After winding, each guitar pickup is measured, and the tester writes its resistance on the back by hand, in pen. We need the label for that: one per pickup, 10,000 a year.

It sticks to a flat, bare metal plate. Measured from the plate's long centre line, a row of holes and screw tips reaches out to 1.7 mm, and the plate starts to bend away at 14.9 mm. The label must lie flat between the two. Lengthwise there are at least 22 mm free. Once the pickup is in the guitar, the label sits in a dark cavity and nobody touches it. It has to be readable when a repairer lifts the pickup out years later.

Pen ink takes well on paper and only the soft sleeve of the cable splice can rub it in the cavity, so this is pale, self-adhesive paper, 0.1 mm thick, rather than film.

The flat strip on the plate is 13.2 mm deep. A label 11.5 mm high fits it with 1.7 mm left over, and at 19 mm long it has room for a handwritten value of a few digits with its unit.

The outline is a plain rectangle, which a steel-rule die cuts in one stroke. Its corners have a 0.5 mm radius, because a sharp corner is the first place where a label lifts. It is left blank for the tester.

CAD program (FreeCAD, mm):

```python
"""Test label."""

import FreeCAD as App
import Part
from FreeCAD import Vector

LABEL_T, LABEL_R = 0.1, 0.5
TEST_LABEL = (19, 11.5)

length, width = TEST_LABEL
label = Part.makeBox(length, width, LABEL_T, Vector(-length / 2, -width / 2, 0))
upright = [
    e for e in label.Edges
    if abs(e.Vertexes[0].Z - e.Vertexes[1].Z) > LABEL_T / 2
]
result = label.makeFillet(LABEL_R, upright)
Part.show(result)
```
